At the lower end of each leg of a walking robot, a sprung plunger carries the foot and slides 12 mm; this part guides it and ties it to the shin, and six are needed a year. The plunger's axis is 12 mm from the shin's flat, 20 mm wide face; from the lower end upward come a wiper 15 mm across and 2 mm thick, a 14 x 10 mm bush, a 12 mm spring whose upper end bears at 47 mm, and an 8 mm flanged bush whose flange rests at 52 mm. M3 screws come through the shin at 22 and 44 mm, and an M4 guide screw reaches the plunger at 15 mm; the foot pushes with 64 N along the axis or 25 N sideways, 34 mm below the lower end, in dust and grit.

Grit decides the outline: the housing is closed all round, and the shin covers the screw holes in its back. It is milled from 6061.

Both bushes must line up or the plunger sticks, so all bores are cut from the foot's end in one go: 15, 14, 13 and 8 mm, each smaller than the one before. The step at 47 mm is the spring's seat, and the 13 mm bore gives the spring 0.5 mm all round.

With the bushes' middles 43 mm apart, 25 N at the sole puts 49 N on the lower one and 24 N on the upper.

The section is 18 mm wide, which leaves 1.5 mm of wall at the wiper and 2 mm at the lower bush. The back is thicker, 5.5 mm behind the spring, because the M3 and M4 threads are there. The front corners are rounded to 6 mm.

The model, in build123d:

```python
"""Slide housing. Closed all round: the shin tube covers the screws' holes."""

from build123d import *

LEAD_IN = 0.3
SLIDE_HEIGHT, SLIDE_WIDTH, SLIDE_BACK, SLIDE_FRONT, SLIDE_CORNER, SLIDE_NOSE = 52, 18, 12, 9, 3, 6
SLIDE_PAD = 11
SLIDE_SCREWS = (22, 44)
SPRING_BORE = 13
SPRING_ROOF = 47
STEM_BUSH_D = 8
BUSH_D, BUSH, WIPER_D, WIPER = 14, 10, 15, 2
GUIDE_SCREW_AT = 15
UP = (Align.CENTER, Align.CENTER, Align.MIN)
DOWN = (Align.CENTER, Align.CENTER, Align.MAX)
TO_X = Rot(0, 90, 0)


def boss(d, z0, z1, mode=Mode.ADD):
    """A round from z0 to z1 at each of the current locations."""
    with Locations((0, 0, min(z0, z1))):
        Cylinder(d / 2, abs(z1 - z0), align=UP, mode=mode)


def bore(d, z0, z1):
    boss(d, z0, z1, Mode.SUBTRACT)


def seat(d, depth):
    """A bore down from the current locations, with its lead-in."""
    bore(d, -depth, 0)
    Cone(d / 2, d / 2 + LEAD_IN, LEAD_IN, align=DOWN, mode=Mode.SUBTRACT)


side = [(SLIDE_FRONT, SLIDE_WIDTH / 2), (-SLIDE_CORNER, SLIDE_WIDTH / 2), (-SLIDE_BACK, SLIDE_PAD / 2)]
with BuildPart() as housing:
    with BuildSketch() as plan:
        Polygon(*side, *[(x, -y) for x, y in reversed(side)], align=None)
        fillet(plan.vertices().filter_by(lambda v: v.X < 0), SLIDE_CORNER)
        fillet(plan.vertices().group_by(Axis.X)[-1], SLIDE_NOSE)
    extrude(amount=SLIDE_HEIGHT)
    bore(WIPER_D, 0, WIPER)
    bore(BUSH_D, 0, WIPER + BUSH)
    bore(SPRING_BORE, 0, SPRING_ROOF)
    with Locations((0, 0, SLIDE_HEIGHT)):
        seat(STEM_BUSH_D, SLIDE_HEIGHT)
    for d, heights in ((3, SLIDE_SCREWS), (4, [GUIDE_SCREW_AT])):
        with Locations(*[Pos(0, 0, z) * TO_X for z in heights]):
            bore(d, -SLIDE_BACK, 0)

result = housing.part
```
